A drone's motor can't be screwed straight to its nylon platform, because its screws enter from below. We need a flat carrier between the two.

Datum: the motor's axis, x outward along the arm.
- Motor: M3 threads, 4.2 mm deep, one pair 16 apart on the line at 45 degrees to x, the other 19 apart at 135 degrees. The middle of its foot is an open 9 mm bore, from which water must drain.
- Platform: hollow in the middle, reaching 28 mm ahead of the axis, 22 behind and 25 to each side. It takes 2.2 mm tapping screws at (23, ±12) and (-14, ±19.5).
- An upright step stands behind it at x = -22.3.

The motor lifts with 21 N, twists with up to 0.45 N m, and gets hot. Salt water. 600 a year.

The plate spans a hollow, next to a hot motor, and has to stay flat so that the rotor runs upright. That speaks for metal: 6061-T6 sheet, drilled and routed, then tumbled and anodised against salt.

At 1.5 mm it is stiff enough. Taken as a beam between the front and rear screws, 37 mm apart, it sees 21 x 23 x 14 / 37 = 183 N mm. The section beside the middle hole is 42 mm wide, which gives about 12 MPa. With 69,000 MPa for aluminium and 42 x 1.5³ / 12 = 11.8 mm⁴, it sags by 21 x 23² x 14² / (3 x 69,000 x 11.8 x 37) = 0.02 mm under the motor, too little to tilt the rotor noticeably. An M3 x 5 screw from below then has 3.5 mm of thread in the motor.

The outline covers the platform and tapers toward the screws at both ends, with its corners rounded to 3 mm. Its rear edge stops 0.3 mm short of the step.

An 8 mm hole in the middle drains the motor's bore. The motor's holes are 3.4 mm and the platform's 2.5, so that both sets of screws pass freely.

The part in CadQuery (millimetres):

```python
"""Motor plate."""

import cadquery as cq

M3_CLEAR = 3.4
ST22_CLEAR = 2.5
MOUNT_CORNERS = [(28, 13), (14, 25), (-14, 25), (-22, 17)]
MOTOR_PLATE_T = 1.5
MOUNT_SCREWS = [(23, 12), (-14, 19.5)]
MOTOR_HOLES, MOTOR_TURN = (16, 19), 45  # 16 x 19 M3 motor foot
SIDES = (1, -1)
PLATE_SCREWS = [(x, s * y) for x, y in MOUNT_SCREWS for s in SIDES]

plate = (
    cq.Workplane("XY")
    .polyline(MOUNT_CORNERS + [(x, -y) for x, y in MOUNT_CORNERS[::-1]])
    .close()
    .extrude(MOTOR_PLATE_T)
    .edges("|Z")
    .fillet(3)
    .faces(">Z")
    .workplane(origin=(0, 0, 0))
    .hole(8)
    .polarArray(MOTOR_HOLES[0] / 2, MOTOR_TURN, 360, 2)
    .hole(M3_CLEAR)
    .polarArray(MOTOR_HOLES[1] / 2, MOTOR_TURN + 90, 360, 2)
    .hole(M3_CLEAR)
    .pushPoints(PLATE_SCREWS)
    .hole(ST22_CLEAR)
)

result = plate
```
